A take-up reel of up to 2 kg hangs on an overhung spindle turning at 35 rpm, and this housing holds the spindle's two 12 × 28 × 8 mm ball bearings in an arm 12 mm thick with a 35 mm bore. Taking the arm's front face as datum, the bearings' outer faces lie 13.5 mm behind and 51.5 mm in front, and the reel's weight acts up to 163 mm in front; the front bearing arrives pressed on the spindle and must slide in, while the rear one must be gripped by its outer ring, and the inner rings, 17.1 mm outside, must turn free. The arm is 70 mm wide and ends 30 mm beyond the bore's axis, a clutch turns 1 mm behind the rear bearing, the reel's seat comes back to 62 mm in front of the arm, and 120 housings are needed a year.

The reel twists the joint with 20 N × 163 mm = 3.3 N m, so the housing needs a broad seat on the arm and a wide bearing span. It is turned from 6061 bar, as all its working faces are round.

A 34.96 mm spigot centres it in the arm and holds the rear bearing mostly within the arm's thickness. That gives 57 mm between bearing centres, and the front bearing carries 20 × (57 + 116)/57 = 61 N. The body is 60 mm in diameter, the largest that still lies wholly on the arm's end. Two M5 screws at 24 mm from the axis then see only about 60 N from the reel. The body keeps this diameter to its front end, which saves a cut.

The rear seat is bored to 27.99 mm to grip its bearing, the front one to 28.01 mm so that the spindle slides in with its own. The 24 mm bore between them leaves shoulders that touch only the outer rings.

The model, in build123d:

```python
"""Takeup housing. z runs forward along the spindle's axis; the arm's front face lies at SPINE_Y, z = -130.46."""

from math import acos, sin, tan
from typing import NamedTuple
from build123d import *

PX = (1, 0, 0)
PY = (0, 1, 0)
UP = (0, 0, 1)
DOWN = (0, 0, -1)
CUT = Mode.SUBTRACT
HOME = Location()
CAP = "ISO4762"
GRUB = "ISO4026"
PITCH = {3: 0.5, 4: 0.7, 5: 0.8, 6: 1, 8: 1.25, 14: 2}
BEARINGS = {"625": (5, 8.5, 16, 5), "6001": (12, 17.1, 28, 8), "6901": (12, 15.8, 24, 6), "6902": (15, 19.2, 28, 7)}  # bore, inner ring, outside, width
HOUSING_PRESS = 0.01
RING_SLIDE = 0.01
LEAD_IN = 0.4


def seat(at, way, across=None):
    """A frame at a point, with its z along way."""
    return Plane(at, x_dir=across or (PY if abs(way[0]) > 0.999 else Vector(PX) - Vector(way) * way[0]), z_dir=way).location


class Screws(NamedTuple):
    """A set of like screws. Each seat lies under a head, with its z pointing away from the work."""
    kind: str
    d: int
    length: int
    seats: list

    def on(self, *frames):
        return self._replace(seats=[f * s for f in frames for s in self.seats])

    def pair(self, frames):
        rear = [seat((s.position.X, -s.position.Y, s.position.Z), ((w := s.z_axis.direction).X, -w.Y, w.Z)) for s in self.seats]
        return self._replace(seats=[frames[0] * s for s in rear] + [frames[1] * s for s in self.seats])

    def side(self, k):
        half = len(self.seats) // 2
        return self._replace(seats=self.seats[k * half:(k + 1) * half])


def screws(kind, d, length, way, *points):
    return Screws(kind, d, length, [seat(p, way) for p in points])


SHEET = 1.52
BOX_Y = (-292, -121)
WALL_Y = BOX_Y[1] - SHEET
SPINE_T = 7.94
SPINE_Y = WALL_Y - SPINE_T
ARM_T = 12
ARM_BACK = SPINE_Y - ARM_T
TAKEUP_HOUSING_Y = (-144, -79)
TAKEUP_SPIGOT = 35
TAKEUP_HOUSING_SCREWS = screws(CAP, 5, 16, DOWN, (0, -24, ARM_BACK + 5.5), (0, 24, ARM_BACK + 5.5))


def profile(plane, corners):
    """A closed sketch through corners (u, v) or (u, v, radius)."""
    points, runs = [Vector(c[0], c[1]) for c in corners], []
    for k, (p, corner) in enumerate(zip(points, corners)):
        if len(corner) == 2:
            runs.append((p, None, p))
            continue
        a, b = (points[k - 1] - p).normalized(), (points[(k + 1) % len(points)] - p).normalized()
        half, r = acos(a.dot(b)) / 2, corner[2]
        runs.append((p + a * (r / tan(half)), p + (a + b).normalized() * (r / sin(half) - r), p + b * (r / tan(half))))
    with BuildSketch(plane) as sketch:
        with BuildLine():
            for (start, middle, end), following in zip(runs, runs[1:] + runs[:1]):
                if middle is not None:
                    ThreePointArc(start, middle, end)
                if (following[0] - end).length > 1e-6:
                    Line(end, following[0])
        make_face()
    return sketch.sketch


def turned(*outline, mode=Mode.ADD):
    """A body of revolution about z, through corners (diameter, z)."""
    revolve(profile(Plane.XZ, [(c[0] / 2, *c[1:]) for c in outline]), Axis.Z, mode=mode)


def stepped(start, *steps, edge=0.5):
    """A shaft along z from start, in steps (diameter, end), chamfered at both ends."""
    corners, z = [], start
    for d, end in steps:
        corners, z = corners + [(d, z), (d, end)], end
    first, last = steps[0][0], steps[-1][0]
    turned((0, start), (first - 2 * edge, start), (first, start + edge), *corners[1:-1], (last, z - edge), (last - 2 * edge, z), (0, z))


def boss(d, span, *places, mode=Mode.ADD):
    with Locations(*[p * Pos(0, 0, sum(span) / 2) for p in places or [HOME]]):
        Cylinder(d / 2, abs(span[1] - span[0]), mode=mode)


def bore(d, span, *places):
    boss(d, span, *places, mode=CUT)


def fit_bore(d, span, place=HOME, mouths=1):
    """A reamed or bored hole, with a lead-in at the first end of span or at both."""
    bore(d, span, place)
    for mouth, far in (span, span[::-1])[:mouths]:
        with Locations(place * seat((0, 0, mouth), UP if far > mouth else DOWN)):
            Cone(d / 2 + LEAD_IN, d / 2, LEAD_IN, align=(Align.CENTER, Align.CENTER, Align.MIN), mode=CUT)


def bearing_seats(size, ends, deeper=0, fits=(-HOUSING_PRESS, RING_SLIDE)):
    """A bore along z with a seat at each end; the shoulders touch the outer rings only."""
    _, inner_ring, outside, width = BEARINGS[size]
    bore(round((inner_ring + 2 * outside) / 3), ends)
    for end, way, fit in zip(ends, (1, -1), fits):
        fit_bore(outside + fit, (end, end + way * (width + deeper)))


def drilled(d, depth, *places):
    """Blind holes under the places, with the drill's point."""
    bore(d, (-depth, 0), *places)
    with Locations(*[p * Pos(0, 0, -depth) * Rot(180, 0, 0) for p in places]):
        Cone(d / 2, 0, 0.3 * d, align=(Align.CENTER, Align.CENTER, Align.MIN), mode=CUT)


def tapped(s, through=0, spare=2):
    """Tapped holes: through to that depth under the seat, or blind, spare pitches past the screw with the tap drill two more."""
    pitch, above = PITCH[s.d], 6 if s.kind == GRUB else 0
    bore(s.d, (-(through or s.length + spare * pitch), above), *s.seats)
    if not through:
        drilled(s.d - pitch, s.length + (spare + 2) * pitch, *s.seats)


y0, y1 = TAKEUP_HOUSING_Y
with BuildPart() as part:
    stepped(y0, (TAKEUP_SPIGOT - 0.04, SPINE_Y), (60, y1))
    bearing_seats("6001", TAKEUP_HOUSING_Y)
    tapped(TAKEUP_HOUSING_SCREWS)

result = part.part
```
